An operator slides our press's cylinder along its head and then locks it by hand. The handwheel for this is a nut on an upright stud: tightened, it pulls the cylinder up against the head.

The datum is the top of the washer it presses on, 2.24 m above the floor.

- Stud: M30 x 3.5. The washer is 56 mm across.
- A stop washer on the stud lies 35 mm above the datum. The wheel needs at least one full turn between tight and stopped.
- The front edge of the head is 181 mm from the stud's axis, and the operator stands in front of it.
- Track rollers lie beneath. Their treads reach up to 18 mm below the datum and about 160 mm out from the axis. Fingers must not be pinched there.
- A gauge 96 mm across sits over the stud, its lowest edge 81 mm above the datum.

About 5 kN of pull is wanted from two hands. Plan for 200 a year, used in cold, dusty sheds.

Five kilonewtons on M30 takes about 0.2 x 5000 x 0.030 = 30 Nm. On a rim of 366 mm mean diameter that is 30/0.366 = 82 N for each hand.

The diameter also serves reach. The rim's outside is 194 mm from the axis, 13 mm past the front of the head, so someone on a low step in front can get hold of it. A wheel less than 362 mm across would be hidden above the head.

I lift the rim's centre 43 mm above the hub's lower face. Its underside then passes 50 mm above the roller treads; level with the middle of the hub it would pass at 22 mm, too close for fingers. The gauge stays clear inside and above it.

The hub is 30 mm high. Under the stop washer that leaves 5 mm, or 1.4 turns, with all the thread in use. At 69 mm across, its lower face covers the washer.

Rim, six flat spokes of 24 x 11 mm and hub are one sand casting in iron. Only the hub is machined: faced, bored and threaded.

The model, in build123d:

```python
"""Lock handwheel."""

from build123d import *

M30 = (30, 3.5)
LOCK_R, LOCK_RIM, LOCK_RIM_Z, LOCK_HUB_D, LOCK_HUB_H, LOCK_SPOKE, LOCK_SPOKE_Z = 183, 22, 43, 72, 30, (24, 11), 9
Z = Vector(0, 0, 1)
UP = (Align.CENTER, Align.CENTER, Align.MIN)


def hand_rim(radius, d, z):
    with BuildPart() as rim:
        with BuildSketch(Plane.XZ):
            with Locations(Location((radius, z), 180)):
                Circle(d / 2)
        revolve()
    return rim.part


def lock_wheel_casting(stock=0):
    with BuildPart() as wheel:
        add(hand_rim(LOCK_R, LOCK_RIM, LOCK_RIM_Z))
        with Locations((0, 0, -stock)):
            Cone(LOCK_HUB_D / 2 - 1.5, LOCK_HUB_D / 2, LOCK_HUB_H + stock, align=UP)
        for angle in range(30, 360, 60):
            spoke = Vector(LOCK_R, 0, LOCK_RIM_Z - LOCK_SPOKE_Z).rotate(Axis.Z, angle)
            with BuildSketch(Plane(Z * LOCK_SPOKE_Z + spoke * 0.15, Z.cross(spoke), spoke)):
                SlotOverall(*LOCK_SPOKE)
            extrude(amount=0.85 * spoke.length)
            fillet(wheel.edges(Select.NEW).filter_by(lambda e: e.center().length < LOCK_HUB_D), 3)
    return wheel.part


with BuildPart() as wheel:
    add(lock_wheel_casting())
    Hole(M30[0] / 2)

result = wheel.part
```
